A toy robot's hollow forearm is made in two halves. This is the half facing the body, and the same piece serves left and right.

Datum: the elbow's axis; x along the forearm, y across it in the seam plane.

- The outer half sets the round outline (x, radius): (10.4, 7), (13.5, 7.7), (17, 10.5), (22, 14.4), (32, 19.6), (48, 23), (64, 21.8), (74, 17.7).
- Its two posts, 5.2 mm across, stand at x 59, y ±16.6 and reach 2 mm past the seam. They take 2.6 mm screws from this side.
- The elbow link, 10 wide and 7 thick, is fixed to the outer half and enters centrally at x 10.4.
- The hand has a flange 35.8 mm across with flats 33.4 apart at the seam, from x 65.2 to 66.6. A 31.4 mm cup runs forward from it.
- The hand may be pulled sideways with 25 N and must not turn.
- 200,000 a year.

Since the link is fixed to the other half, this one is a cover that also grips the hand. ABS with a 1.6 mm wall is enough, moulded with the seam as the parting plane.

Two ribs, 1.1 mm thick, form a groove 2 mm wide for the hand's 1.4 mm flange. Their opening is 31.5 mm, so the flange cannot pass in either direction, and the sideways 25 N bears on the front rib's edge and the shell's mouth. Keys at y ±17 face the flats with 0.3 mm of play and stop the hand from turning.

The screws go in here, out of sight from outside, through wells 5.5 mm wide. At the bottom of each, a socket 1.2 mm deep takes the end of the other half's post. The two sockets line up the halves, so the thin rim needs no tongue.

A notch about 10.2 mm wide and 3.55 deep lets the link through the end wall with a little play. The half is symmetrical about its length, so turning it over suits the other arm.

The part in FreeCAD (millimetres):

```python
"""Forearm inner."""

import math
import FreeCAD as App
import Part
from FreeCAD import Vector

THIN = 1.6  # wall of the small mouldings
DRAFT = 1
RIB_DRAFT = 0.75
SCREW = (2.6, 8)
SCREW_HOLE, WELL_D, WELL_FLOOR, SOCKET = 2.9, 5.5, 1.2, 1.2  # a well's socket takes the end of the post in the other shell
LINK_HALF = 3.5
STEM_HALF = 5
FOREARM_PROFILE = [(10.4, 7), (13.5, 7.7), (17, 10.5), (22, 14.4), (32, 19.6), (48, 23), (64, 21.8), (74, 17.7)]
FOREARM_SCREWS = (59, 16.6)
HAND_R = 15.7
HAND_BACK = 66.6
X_AXIS = Vector(1, 0, 0)


def tan(degrees):
    return math.tan(math.radians(degrees))


def rect(x0, x1, y0, y1, z, inset=0):
    """The closed wire of a rectangle at height z, moved inward by inset."""
    x0, x1 = x0 + inset, x1 - inset
    y0, y1 = min(y0, y1) + inset, max(y0, y1) - inset
    return Part.makePolygon([Vector(x0, y0, z), Vector(x1, y0, z), Vector(x1, y1, z), Vector(x0, y1, z), Vector(x0, y0, z)])


def prism(sides, start, end, draft):
    """The rectangle at height start, drawn to end; it narrows on the way by the draft."""
    return Part.makeLoft([rect(*sides, start), rect(*sides, end, abs(end - start) * tan(draft))], True, True)


def peg(x, y, start, end, d, draft=0):
    """A round of diameter d at height start, drawn to end; it narrows on the way by the draft."""
    base, way, length = Vector(x, y, start), Vector(0, 0, math.copysign(1, end - start)), abs(end - start)
    if draft:
        return Part.makeCone(d / 2, d / 2 - length * tan(draft), length, base, way)
    return Part.makeCylinder(d / 2, length, base, way)


def behind(shape, origin, normal):
    """The shape without what lies beyond a plane."""
    return shape.cut(Part.makeCylinder(200, 150, origin, normal))


def spun(profile, inset=0):
    """A smooth solid about X through (x, radius)."""
    curve = Part.BSplineCurve()
    curve.interpolate([Vector(x, 0, r) for x, r in profile])
    if inset:
        edge, length, points = curve.toShape(), curve.length(), []
        for k in range(16):
            t = curve.parameterAtDistance(length * k / 15, curve.FirstParameter)
            points.append(edge.valueAt(t) + Vector(0, 1, 0).cross(edge.tangentAt(t)) * inset)
        curve = Part.BSplineCurve()
        curve.interpolate(points)
    a, b = curve.StartPoint, curve.EndPoint
    ends = Part.makePolygon([b, Vector(b.x, 0, 0), Vector(a.x, 0, 0), a])
    side = Part.Wire([curve.toShape()] + ends.Edges)
    return Part.Face(side).revolve(Vector(0, 0, 0), X_AXIS, 360)


def rib(sides, tip, far):
    return prism(sides, tip, far, -RIB_DRAFT)


def tube(x, y, tip, far):
    """The wall of a screw's well."""
    return peg(x, y, tip, far, WELL_D + 2.2, -RIB_DRAFT)


def well(x, y, joint, far):
    """The way in for the screw's head, the hole for its shank, and the socket for the post."""
    return [
        peg(x, y, joint - WELL_FLOOR, far, WELL_D, -RIB_DRAFT),
        peg(x, y, joint - WELL_FLOOR, joint, SCREW_HOLE),
        peg(x, y, joint, joint + SOCKET, 2 * SCREW[0] + 0.3),
    ]


def link_notch(start, end):
    return prism((start, end, -STEM_HALF - 0.12, STEM_HALF + 0.12), 1, -LINK_HALF - 0.05, DRAFT)


def forearm(fittings):
    """Half of the forearm, below the seam: ribs hold the hand's flange, and the link passes through a notch in the end wall."""
    start, end = FOREARM_PROFILE[0][0], FOREARM_PROFILE[-1][0]
    flange = (HAND_BACK - 1.4, HAND_BACK)
    hand = Part.makeCylinder(HAND_R + 0.05, 30, Vector(50, 0, 0), X_AXIS)
    ribs = [rib((x, x + 1.1, -25, 25), 0, -25).cut(hand) for x in (flange[0] - 1.4, flange[1] + 0.3)]
    keys = [rib((flange[0] - 1, flange[1] + 1, side * (HAND_R + 1.3), side * 25), 0, -25) for side in (1, -1)]

    room = behind(spun(FOREARM_PROFILE, THIN), Vector(start + THIN, 0, 0), Vector(-1, 0, -tan(DRAFT)))
    room = room.cut(ribs + keys + fittings)

    part = spun(FOREARM_PROFILE).common(prism((start + 0.01, end - 0.01, -30, 30), 0, -30, RIB_DRAFT))
    part = part.cut(room)
    mouth = Part.makeCylinder(HAND_R + 0.05, 5, Vector(end - 4, 0, 0), X_AXIS)
    return part.cut([mouth, link_notch(0, start + 4)])


def make_forearm_inner():
    x, y = FOREARM_SCREWS
    part = forearm([tube(x, side * y, SOCKET - 2, -25) for side in (1, -1)])
    part = part.cut([cut for side in (1, -1) for cut in well(x, side * y, -2, -25)])
    return part.removeSplitter()


result = make_forearm_inner()
Part.show(result)
```
